At the nose of a palm-sized quadcopter, a bright ring frames the front lamp and holds its lens. Taking the flat front of the nose as zero, the ring sits in a 9.2 mm hole through a 1 mm wall that is split across the middle between an upper and a lower body, which close on it from above and below, and a circuit board edge lies 2.7 mm behind zero. The lens has a 7.4 mm flange 1.15 mm thick, a 6.2 mm front and a height of 2 mm, and must be protected from knocks; 200,000 rings are needed a year.

Because the wall closes in two halves, the ring can hold itself with a groove and needs no fastener. It is ABS, injection moulded and then plated. The groove is an undercut, so the mould has two slides.

The groove is 1.15 mm wide for the 1 mm wall, on a 9 mm neck. Behind it a 10 mm flange overlaps the hole by 0.4 mm all round. The flange is 0.9 mm thick and ends 2.05 mm behind the front of the nose, clear of the board.

In front, the ring is 13 mm across where it bears on the nose, and tapers to 10.8 mm over 2.3 mm. The lens drops into a 7.6 mm bore from the front and rests on a ledge round a 6.8 mm light opening. Nothing in the bore's shape keeps it from falling out again, so it is glued in round its flange, where it has 0.1 mm of play a side. The ledge lies 0.1 mm ahead of the wall, so a 2 mm lens stays 0.2 mm behind the ring's face, and the ring takes the knock.

The model, in build123d:

```python
"""Nose bezel. Its back bears on the shells at z = 0; their nose wall lies in the groove behind."""

from build123d import *

WALL = 1
FIT = 0.1  # play a side between mouldings
BEZEL_D, BEZEL_FACE_D, BEZEL_L = 13, 10.8, 2.3
BEZEL_MOUTH_D, BEZEL_BORE = 8.8, 7.6
BEZEL_NECK_D, BEZEL_GROOVE, BEZEL_FLANGE_D, BEZEL_FLANGE_T = 9, 1.15, 10, 0.9
LENS_SEAT = 0.1  # ahead of the shell

groove = -BEZEL_GROOVE
with BuildPart() as bezel:
    with BuildSketch(Plane.XZ) as section:
        Polygon((BEZEL_D / 2, 0), (BEZEL_D / 2 - 0.05, 0.3), (BEZEL_FACE_D / 2, BEZEL_L), (BEZEL_MOUTH_D / 2, BEZEL_L), (BEZEL_BORE / 2, BEZEL_L - 0.5),
                (BEZEL_BORE / 2, LENS_SEAT), (BEZEL_NECK_D / 2 - WALL - 0.1, LENS_SEAT), (BEZEL_NECK_D / 2 - WALL, groove - BEZEL_FLANGE_T),
                (BEZEL_FLANGE_D / 2 - FIT / 2, groove - BEZEL_FLANGE_T), (BEZEL_FLANGE_D / 2, groove), (BEZEL_NECK_D / 2, groove), (BEZEL_NECK_D / 2, 0), align=None)
        fillet(section.vertices().group_by(Axis.Y)[-1], 0.3)
    revolve(axis=Axis.Z)

result = bezel.part
```
